Each of a quadcopter's four arms carries a rotor motor and also stands on the floor as a foot. Datum: the floor under the motor's axis; x points outward, z up.

- Motor seat at z 56: base 27.8 mm across, four M3 round the axis, two of them 16 mm apart on a line at 45° to x, and two 19 mm apart at 135°. A 7 mm clip and the shaft's end reach 2.4 mm below the seat.
- Lower deck's top at z 18: M3 at x -175, y ±11.
- Upper deck's underside at z 56: M3 at x -175, y ±11, and x -189, y ±8.
- A carbon tube, 8 x 8 x 150 mm, stiffens the arm from its inner end.
- A speed controller, 57 x 25 x 7.5 mm, sits underneath, centred at x -117.5. Its wires run to the motor and between the decks; one arm also passes two 4.5 mm supply leads.
- Thrust 13 N; landing 50 N at the foot.
- 120 a year.

Root, beam, motor pad and leg have to meet in one light piece, and 120 a year does not pay for a mould. I print it in PA12 powder and paint it.

The carbon tube takes the bending: 50 N at the foot gives about 8 N m at the root, or 127 MPa in the tube alone. The nylon has to hold it and carries only the last 44 mm alone, so the beam is 12 mm deep and 26 mm wide at its waist. An 8.3 mm channel leaves room for glue. A closed cell on each side saves weight, and four 4 mm holes on top of each let the powder out.

The root fills the gap between the decks. An arch 14 mm wide and 22 mm high passes the leads, and a 22 mm radius spreads the load into the beam. The leg is a windowed frame that thins from 7.2 to 5.6 mm; its inner strut widens to 12 mm at the beam. The 4 mm pad has an 8.5 mm relief for the clip. Deck screws go into heat-set inserts.

The part in build123d (millimetres):

```python
"""Arm. Root, closed box beam, motor pad and windowed leg in one piece; the origin is on the floor under the motor."""

import math
from build123d import *

LOWER_TOP = 18
DECK_GAP = 38
UPPER_Z = LOWER_TOP + DECK_GAP
ARM_L = 175
ROOT_W, ROOT_T, ROOT_R = 30, 10, 22
TONGUE_L, TONGUE_W, TONGUE_R = 14, 24, 6
FOOT_SCREWS = [(-ARM_L, 11), (-ARM_L, -11)]
TOP_SCREWS = FOOT_SCREWS + [(-ARM_L - TONGUE_L, 8), (-ARM_L - TONGUE_L, -8)]
ARCH_W, ARCH_H = 14, 22
BEAM_H, BEAM_WAIST, BEAM_W, BEAM_END, BEAM_END_W = 12, -100, 26, -17, 36
BEAM_Z = UPPER_Z - BEAM_H
WIRE_SLOT_X, WIRE_SLOT = -32, (18, 11)
ARM_TAIL = -ARM_L - ROOT_T / 2 - TONGUE_L
SPAR_W = 8
SPAR_BOND = 0.15
CELL_FROM, CELL_TO, CELL_Y, CELL, POWDER_HOLE_D, POWDER_HOLES = -156, -48, 8.2, (5.6, 8.4), 4, 4
PAD_D, PAD_T, PAD_NECK, PAD_RELIEF = 41, 4, 38.5, 8.5
PAD_SLOT_Y, PAD_SLOT = 14.5, (8, 4)
PAD_Z = UPPER_Z - PAD_T
LEG_T, LEG_FOOT_T = 7.2, 5.6
FLARE_T, FLARE_Z, FLARE_X = 12, 20, -12.5  # the inner strut widens into the beam
LEG = [(-19, PAD_Z), (-16.5, 0), (-2.5, 0), (18, PAD_Z)]
LEG_WINDOWS = [[(-12.5, PAD_Z), (-12.2, 27.5), (4.6, 33), (12, PAD_Z)], [(-12, 21.5), (-11.5, 5.5), (-5.8, 5.5), (1.8, 26)]]
INSERT_D = 4
INSERT_HOLE = 7.8
M3_CLEAR = 3.4
MOTOR_HOLES = [(r * math.cos(math.radians(a)), r * math.sin(math.radians(a))) for r, a in ((8, 45), (9.5, 135), (8, 225), (9.5, 315))]  # standard 16 x 19 mount
UP = (Align.CENTER, Align.CENTER, Align.MIN)
DOWN = (Align.CENTER, Align.CENTER, Align.MAX)
AHEAD = (Align.MIN, Align.CENTER, Align.CENTER)

back, front = -ARM_L - ROOT_T / 2, -ARM_L + ROOT_T / 2
tail, blend = ARM_TAIL, -6
with BuildPart() as arm:
    # Side view of root and beam, trimmed to the waisted plan
    with BuildSketch(Plane.XZ) as side:
        Polygon((tail, UPPER_Z), (tail, BEAM_Z), (back, BEAM_Z), (back, LOWER_TOP), (front, LOWER_TOP), (front, BEAM_Z),
                (BEAM_END, BEAM_Z), (BEAM_END, UPPER_Z), align=None)
        for corner, radius in (((front, BEAM_Z), ROOT_R), ((back, BEAM_Z), TONGUE_R), ((BEAM_END, BEAM_Z), 4)):
            fillet(side.vertices().sort_by_distance((*corner, 0))[0], radius)
    extrude(amount=PAD_D / 2, both=True)
    with BuildSketch():
        with BuildLine():
            for s in (1, -1):
                Line((tail, s * TONGUE_W / 2), (back, s * ROOT_W / 2))
                Spline((back, s * ROOT_W / 2), (BEAM_WAIST, s * BEAM_W / 2), (BEAM_END, s * BEAM_END_W / 2), (blend, s * PAD_NECK / 2))
            Line((tail, TONGUE_W / 2), (tail, -TONGUE_W / 2))
            Line((blend, PAD_NECK / 2), (blend, -PAD_NECK / 2))
        plan = make_face()
    extrude(amount=UPPER_Z + 1, dir=(0, 0, 1), mode=Mode.INTERSECT)
    fillet([e for e in arm.edges() if abs(e.center().Y) > 10 and e.center().X > front - 0.1 and e.center().Z < UPPER_Z - 0.1], 2)
    # Motor pad
    extrude(plan.moved(Pos(0, 0, PAD_Z)), PAD_T, dir=(0, 0, 1))
    with Locations((0, 0, PAD_Z)):
        Cylinder(PAD_D / 2, PAD_T, align=UP)
    # Leg, thinner toward the foot
    with BuildPart():
        with BuildSketch(Plane.XZ) as leg:
            Polygon(*LEG, align=None)
            fillet(leg.vertices().group_by(Axis.Y)[0], 4)
            for outline in LEG_WINDOWS:
                with BuildSketch(mode=Mode.SUBTRACT) as window:
                    Polygon(*outline, align=None)
                    fillet([v for v in window.vertices() if v.Y < PAD_Z - 1], 2)
        extrude(amount=LEG_T, both=True)
        with BuildPart(mode=Mode.INTERSECT):
            with BuildSketch(Plane.YZ):
                Polygon((-LEG_FOOT_T / 2, 0), (LEG_FOOT_T / 2, 0), (LEG_T / 2, PAD_Z), (-LEG_T / 2, PAD_Z), align=None)
            extrude(amount=PAD_D, both=True)
            with BuildSketch(Plane.YZ.offset(FLARE_X)):
                flare = [(LEG_FOOT_T / 2, FLARE_Z), (FLARE_T / 2, BEAM_Z), (FLARE_T / 2, PAD_Z)]
                Polygon(*flare, *[(-y, z) for y, z in reversed(flare)], align=None)
            extrude(amount=-FLARE_T)
    # A channel for the spar between two closed cells, which the powder leaves through holes on top
    with Locations((tail, 0, BEAM_Z + BEAM_H / 2)):
        Box(WIRE_SLOT_X - tail, SPAR_W + 2 * SPAR_BOND, SPAR_W + 2 * SPAR_BOND, align=AHEAD, mode=Mode.SUBTRACT)
    chamfer(arm.faces().sort_by(Axis.X)[0].inner_wires()[0].edges(), 0.5)
    with BuildSketch(Plane.YZ.offset(CELL_FROM)):
        with Locations((CELL_Y, BEAM_Z + BEAM_H / 2), (-CELL_Y, BEAM_Z + BEAM_H / 2)):
            RectangleRounded(*CELL, 1)
    extrude(amount=CELL_TO - CELL_FROM, mode=Mode.SUBTRACT)
    with Locations(((CELL_FROM + CELL_TO) / 2, 0, UPPER_Z)):
        with GridLocations((CELL_TO - CELL_FROM - 1.5 * POWDER_HOLE_D) / (POWDER_HOLES - 1), 2 * CELL_Y, POWDER_HOLES, 2):
            Hole(POWDER_HOLE_D / 2, BEAM_H / 2)
    # Ways for the wires: a slot behind the motor, an arch through the root and both its fillets
    with BuildSketch(Plane.XY.offset(BEAM_Z)):
        with Locations((WIRE_SLOT_X, 0)):
            SlotOverall(*WIRE_SLOT)
    extrude(amount=BEAM_H, mode=Mode.SUBTRACT)
    with BuildSketch(Plane.YZ.offset(back - TONGUE_R)):
        with Locations((0, LOWER_TOP)):
            SlotOverall(2 * ARCH_H, ARCH_W, rotation=90)
    extrude(amount=TONGUE_R + ROOT_T + ROOT_R, mode=Mode.SUBTRACT)
    # Motor screws, relief for the clip, and two cooling holes
    with BuildSketch(Plane.XY.offset(PAD_Z)):
        Circle(PAD_RELIEF / 2)
        with Locations(*MOTOR_HOLES):
            Circle(M3_CLEAR / 2)
        with Locations((0, PAD_SLOT_Y), (0, -PAD_SLOT_Y)):
            SlotOverall(*PAD_SLOT)
    extrude(amount=PAD_T, mode=Mode.SUBTRACT)
    # Holes for the heat-set inserts
    with Locations(*[(x, y, UPPER_Z) for x, y in TOP_SCREWS], *[(x, y, LOWER_TOP + INSERT_HOLE) for x, y in FOOT_SCREWS]):
        Cylinder(INSERT_D / 2, INSERT_HOLE, align=DOWN, mode=Mode.SUBTRACT)

result = arm.part
```
